- Separates a chiller's cold bath from the machinery below, catches drips and carries both when lifted.
- Datum, mm: x from centre, y from front, z from bench.
- End walls: 190 apart inside; screws y 50, 400, z 242, 270.
- Bezel: seat y 36; screws x ±99.3, z 332, 362, driven from behind.
- Rear plate: flanges outside, screws y 394, z 345, 363; closes the rear above z 313.
- Bath posts: on z 227.5, x ±82, y 71, 309.
- Drain valve: M14, front centre, z 241; hose clamp above y 49, pinched from below.
- Floor passages (x, y): refrigerant collar 25 x 40 (-74, 353); drain tube 10 (-75, 383); grommet 16 (-64, 398); gland M12 (45, 385).
- Supply bracket: screws x 72, y 341, 397.
- Splash wall: screws right y 335.5, z 345, 363; rear x 24, z 245, 270.
- Side-panel hooks: y 155, 295, z 284.5, sliding 6.
- 160 N up at each end. Water, ethanol.
- 2,000 yearly.

This one piece is drip tray, bath support and lifting frame. I fold it from 1.5 mm stainless steel 304, because it stays wet and other stainless pieces are welded to it. Laser and brake need no dedicated tool.

It is a tray of 190 x 378 mm. The sides and front rise to 372 mm above the bench; the rear stops at 335, as the rear plate closes the space above.

The carrying load enters at the front through four bezel screws, 160 / 4 = 40 N each. Their holes sit in ears that stand 10.5 mm outside the side walls, so a screwdriver reaches them from behind. At the same height each side wall turns in a 25 mm flange behind the front wall, and a screw ties the two together.

The refrigerant opening is 22 x 37 mm, so the collar stands on the floor around it. A 28 x 18 mm window under the drain hose lets pincers close the clamp.

The bend reliefs at the corners stay open. The deck catches drips but doesn't hold standing water.

The model, in CadQuery:

```python
"""Deck."""

import cadquery as cq

WIDTH = 220
DEPTH = 450
SKIN = 1
SHEET = 1.5
LOWER_Z = 285
WAIST_X, WAIST_Y = 95, 36
HALF, MIDDLE = WIDTH / 2, DEPTH / 2
BOSS_X = WAIST_X + 4.3
BOSS_ZS = (332, 362)
BEZEL_SCREWS = [(x, z) for x in (-BOSS_X, BOSS_X) for z in BOSS_ZS]
CLEAR = 4.5
PILOT = 3.3
DECK_Z, DECK_TOP, DECK_BACK_TOP = 226, 372, 335
FLOOR_Z = DECK_Z + SHEET
DECK_SCREWS = [(50, 242), (50, 270)]
PLATE_SCREWS = [(394, 345), (394, 363)]
HOOK_YS = (-70, 70)
HOOK_SLIDE = 6
TIE_FLANGE_X, TIE_FLANGE_Y, TIE_FLANGE_Z = 70, WAIST_Y + SHEET + 0.05, 322
CORNER_SCREWS = [(-80, 355), (80, 355)]
COLLAR_AT = (-74, 353)
COLLAR = (25, 40, 3)
TRAY_DRAIN_AT = (-75, 383)
TRAY_DRAIN = (10, 1)
GLAND_AT = (45, 385)
GROMMET_AT = (-64, 398)
GROMMET = (12, 16)
SPLASH_X = 34
SPLASH_Y = 325.5
SPLASH_SIDE_SCREWS, SPLASH_BACK_SCREWS = [(SPLASH_Y + 10, z) for z in (345, 363)], [(SPLASH_X - 10, z) for z in (245, 270)]
SUPPLY_X = 84.5
SUPPLY_Y = 369
BRACKET_SCREWS = [(SUPPLY_X - 12.5, SUPPLY_Y + y) for y in (-28, 28)]
TANK_Y = 190
POSTS = [(x, y) for x in (-82, 82) for y in (-119, 119)]  # from the tank's middle
DRAIN_Z = 241
DRAIN_CLAMPS = (49, 98)


def front(y):
    """The plane at y as seen from the front; it faces the viewer."""
    return cq.Workplane("XZ", origin=(0, y, 0))


def side_plane(x):
    """The plane at x as seen from the right."""
    return cq.Workplane("YZ", origin=(x, 0, 0))


def folded(plane, corners, length, t=SHEET):
    """Sheet folded at right angles along its outside corners, anticlockwise, with outside radii of 2 t."""
    outer, r = [cq.Vector(*c) for c in corners], 2 * t
    ways = [(b - a).normalized() for a, b in zip(outer, outer[1:])]
    bends = list(zip(outer[1:], ways, ways[1:]))
    sheet = plane.moveTo(outer[0].x, outer[0].y)
    for corner, way, turn in bends:
        start = corner - way * r
        sheet = sheet.lineTo(start.x, start.y).tangentArcPoint(corner + turn * r, relative=False)
    end = outer[-1] - ways[-2] * t
    sheet = sheet.lineTo(outer[-1].x, outer[-1].y).lineTo(end.x, end.y)
    for corner, way, turn in reversed(bends):
        start = corner + turn * r - way * t
        sheet = sheet.lineTo(start.x, start.y).tangentArcPoint(corner - way * r + turn * t, relative=False)
    end = outer[0] + ways[1] * t
    return sheet.lineTo(end.x, end.y).close().extrude(length)


def drills(plane, points, d, depth=SHEET):
    """Holes from the plane inward."""
    return plane.pushPoints(points).circle(d / 2).extrude(-depth)


def block(x0, x1, y0, y1, z0, z1):
    return cq.Workplane("XY").box(x1 - x0, y1 - y0, z1 - z0, centered=False).translate((x0, y0, z0))


def window(at, width, depth, r):
    """A rounded opening through the floor."""
    return cq.Workplane("XY", origin=(*at, DECK_Z)).rect(width, depth).extrude(SHEET).edges("|Z").fillet(r)


back, edge, bend = DEPTH - WAIST_Y, WAIST_X - SHEET - 0.5, 2 * SHEET
deck = folded(front(back - bend), [(-WAIST_X, DECK_TOP), (-WAIST_X, DECK_Z), (WAIST_X, DECK_Z), (WAIST_X, DECK_TOP)], back - WAIST_Y - 2 * bend)
deck = deck.union(folded(side_plane(bend - WAIST_X), [(WAIST_Y, DECK_TOP), (WAIST_Y, DECK_Z), (back, DECK_Z), (back, DECK_BACK_TOP)], 2 * (WAIST_X - bend)))
for x in (-WAIST_X, WAIST_X - SHEET):  # the walls close the corners above the bend reliefs
    deck = deck.union(block(x, x + SHEET, WAIST_Y, back, DECK_Z + 6, DECK_TOP))
for y, top in ((WAIST_Y, DECK_TOP), (back - SHEET, DECK_BACK_TOP)):
    deck = deck.union(block(-edge, edge, y, y + SHEET, DECK_Z + 6, top))
for side in (1, -1):  # flanges that tie the front wall to the sides
    deck = deck.cut(block(-1.5, 1.5, WAIST_Y, TIE_FLANGE_Y + bend, TIE_FLANGE_Z - 2, DECK_TOP).translate((side * WAIST_X, 0, 0)))
    corners = [(side * TIE_FLANGE_X, TIE_FLANGE_Y), (side * WAIST_X, TIE_FLANGE_Y), (side * WAIST_X, TIE_FLANGE_Y + 2 * bend)]
    deck = deck.union(folded(cq.Workplane("XY", origin=(0, 0, TIE_FLANGE_Z)), corners[::side], DECK_TOP - TIE_FLANGE_Z))
deck = deck.union(block(4.5 - HALF, HALF - 4.5, WAIST_Y, WAIST_Y + SHEET, TIE_FLANGE_Z, DECK_TOP))  # ears for the bezel

# for the refrigerant lines
deck = deck.cut(window(COLLAR_AT, COLLAR[0] - 2 * SHEET, COLLAR[1] - 2 * SHEET, COLLAR[2] - SHEET))
# for the pincers that close the drain's clamp
deck = deck.cut(window((0, DRAIN_CLAMPS[0] + 3), 28, 18, 3))
for way in (1, -1):  # slots for the side panels' hooks
    for y in HOOK_YS:
        slot = cq.Workplane("XY").box(4 * SHEET, 12.6 + HOOK_SLIDE, SHEET)
        deck = deck.cut(slot.translate((way * WAIST_X, MIDDLE + way * (y - HOOK_SLIDE / 2), LOWER_Z - SKIN / 2)))

floor = cq.Workplane("XY", origin=(0, 0, FLOOR_Z))
deck = deck.cut(drills(floor, [(x, TANK_Y + y) for x, y in POSTS] + BRACKET_SCREWS, CLEAR))
for place, d in ((GROMMET_AT, GROMMET[1]), (GLAND_AT, 12.2), (TRAY_DRAIN_AT, TRAY_DRAIN[0] + 0.1)):
    deck = deck.cut(drills(floor, [place], d))
deck = (
    deck.cut(drills(front(WAIST_Y - SHEET), [(0, DRAIN_Z)], 14.2, bend))
    .cut(drills(front(WAIST_Y), BEZEL_SCREWS + CORNER_SCREWS, CLEAR))
    .cut(drills(front(TIE_FLANGE_Y), CORNER_SCREWS, PILOT))
    .cut(drills(front(back - SHEET), SPLASH_BACK_SCREWS, CLEAR))
    .cut(drills(side_plane(WAIST_X), SPLASH_SIDE_SCREWS, CLEAR))
    .cut(drills(side_plane(WAIST_X), DECK_SCREWS + [(DEPTH - y, z) for y, z in DECK_SCREWS] + PLATE_SCREWS, PILOT, WIDTH))
)

result = deck
```
